Two bolted battery terminals sit side by side on a module's front, 70.5 mm apart, the plus on the left. We need one cover that shuts both against a 12 mm finger and comes off only with a tool.

Each terminal stands in an insulating sleeve, 29.6 wide and 49.6 high, whose rim is 35 mm above its flange at the sides, but only 20 mm at the top and bottom ends, where a conductor passes over it. Take the flanges as z = 0 and the point midway between the bolts as the centre; the steel front plate is at z = -3. Two M4 screws at x = ±13.25 already hold the flanges and can be shared. Four more, with heads 8 wide and 3.1 high, stay as they are: one 22 mm outward of each bolt and one 32 mm above it. The conductors lie on a face at z = 21: either a flat bar 20 × 4, or a cable lug with a 14 mm barrel in a 0.8 mm sleeve. Both are insulated wherever they stand outside the terminal's sleeve. The plus conductor leaves upward, the minus downward. The bolt heads reach z = 32.3, and the module's front cover is at z = 49.8. Up to 934 V to earth; flame-retardant; 16,000 a year.

A finger must find no way to live metal, and either kind of conductor has to get out. I put a hood over each sleeve, with a 37 mm high room that clears the rim by 2 mm and the bolt head by almost 5 mm. The outside reaches 38.8 mm, well under the front cover.

Each hood has one mouth, at the top on the plus side and at the bottom on the minus side. Its outline is stepped: wide and low for the flat bar, narrower and higher for the cable lug, with 1.3 mm at the sides and in front for the lug's sleeve and some play. Over a flat bar the lug's step leaves 11.3 mm, just too low for the finger. Behind the conductor the mouth is open down to the hood's foot, and a finger does get in there. It meets the end of the terminal's sleeve, which stops at most 1 mm short of the conductor, and touches nothing live: only insulation, the earthed front plate and, on the plus side, the head of the flange's upper screw in that plate. The hood runs about 13 mm past the terminal's sleeve at that end, so the way in to the bolt is long as well as narrow.

A flat web joins the hoods and takes the two shared M4 screws. PC-ABS V0 with 1.8 mm walls is moulded in an open-and-shut tool, and the mouth ends lean 3° so that its halves seal there.

The model, in build123d:

```python
"""Plus terminal cap."""

import math
from build123d import *

CLEAR = {3: 3.4, 4: 4.5, 5: 5.5, 6: 6.6, 8: 9}  # clearance holes, ISO 273 medium
SHUT_OFF = 3  # draft of a moulding's windows, where the mould's halves shut on each other
LEAD_W = 24
TERMINAL_X = {"plus": -186, "minus": -115.5}
TERMINAL_Z = 96
TERMINAL_OUT = 24
PAD_UP, PAD_DOWN = 22, 11  # the lead bar's end, from its bolt
TERMINAL_EARS = [(-22, 0), (22, 0), (0, 32)]
TERMINAL_PITCH, TERMINALS_MID = TERMINAL_X["minus"] - TERMINAL_X["plus"], sum(TERMINAL_X.values()) / 2
TERMINAL_WALL, TERMINAL_FLANGE, TERMINAL_PLAY, TERMINAL_ROOT = 2.5, 3, 0.3, 0.7
TERMINAL_DRAFT = 0.5
CAP_WALL, CAP_PLAY, CAP_ROOM, CAP_SNOUT, CAP_WEB, CAP_R = 1.8, 0.5, 40, 10, 40, 1.5
LINK_W, LINK_T = 20, 4
LUG_BARREL = 14
LUG_SLEEVE = 0.8
LOW = (Align.CENTER, Align.CENTER, Align.MIN)


def leaning(high, angle):
    """How far a face with this draft leans over its height."""
    return high * math.tan(math.radians(angle))


def pierce(places, d, depth):
    """Round holes that reach depth to both sides of each place."""
    with Locations(*places):
        Cylinder(d / 2, 2 * depth, mode=Mode.SUBTRACT)


TERMINAL_WINDOW = (LEAD_W + 2 * TERMINAL_PLAY, PAD_UP + PAD_DOWN + 2 * TERMINAL_PLAY)
TERMINAL_SLEEVE = tuple(size + 2 * TERMINAL_WALL for size in TERMINAL_WINDOW)
SLEEVE_UP = (PAD_UP - PAD_DOWN) / 2
TERMINAL_FRONT = (TERMINAL_SLEEVE[0], TERMINAL_SLEEVE[1] + 2 * SLEEVE_UP)
TERMINAL_SCREWS = [(x + dx, TERMINAL_Z + dz) for x in TERMINAL_X.values() for dx, dz in TERMINAL_EARS]
CAP_SCREWS = [(x, z) for x, z in TERMINAL_SCREWS if TERMINAL_X["plus"] < x < TERMINAL_X["minus"]]


def cap_bays(up):
    """The two terminals in a cap, each with its y toward its link or lug; that of the pole named leaves upward."""
    return [Location((x - TERMINALS_MID, 0), 0 if pole == up else 180) for pole, x in TERMINAL_X.items()]


def cap_hoods(up, wall):
    """The rooms over both housings, with a wall round them. The end that has the mouth leans as a shut-off."""
    wide, high = (size + 2 * (TERMINAL_ROOT + 0.1 + wall) for size in TERMINAL_FRONT)
    roof = CAP_ROOM - TERMINAL_FLANGE
    with BuildPart(mode=Mode.PRIVATE) as hood:
        with BuildSketch():
            with Locations((0, CAP_SNOUT)):
                Rectangle(wide, high + 2 * CAP_SNOUT)
        extrude(amount=roof + wall, taper=TERMINAL_DRAFT)
        split(bisect_by=Plane((0, high / 2 + CAP_SNOUT, roof), z_dir=(0, -1, -leaning(1, SHUT_OFF))))
        fillet(hood.edges().filter_by_position(Axis.Z, CAP_WALL, roof - CAP_WALL), CAP_R + wall)
        fillet(hood.edges().group_by(Axis.Z)[-1], CAP_R / 2 + wall)
    return [bay * hood.part for bay in cap_bays(up)]


up = "plus"

pad = TERMINAL_OUT - TERMINAL_FLANGE
gap = LUG_SLEEVE + CAP_PLAY
with BuildPart() as cap:
    Box(TERMINAL_PITCH, CAP_WEB, CAP_WALL, align=LOW)
    add(cap_hoods(up, CAP_WALL))
    add(cap_hoods(up, 0), mode=Mode.SUBTRACT)
    with BuildSketch(*[Plane(bay * Location(Plane.XZ)) for bay in cap_bays(up)]) as mouth:
        for wide, high in ((LINK_W, LINK_T), (LUG_BARREL, LUG_BARREL)):
            top = pad + high + gap
            Trapezoid(wide + 2 * (gap + top * math.tan(math.radians(2 * TERMINAL_DRAFT))), top, 90 - 2 * TERMINAL_DRAFT, align=(Align.CENTER, Align.MIN))
        fillet(mouth.vertices().group_by(Axis.Y)[-1], LUG_BARREL / 2)
    extrude(amount=-TERMINAL_FRONT[1], mode=Mode.SUBTRACT)
    pierce([(x - TERMINALS_MID, 0) for x, _ in CAP_SCREWS], CLEAR[4], CAP_WALL)

result = cap.part
```
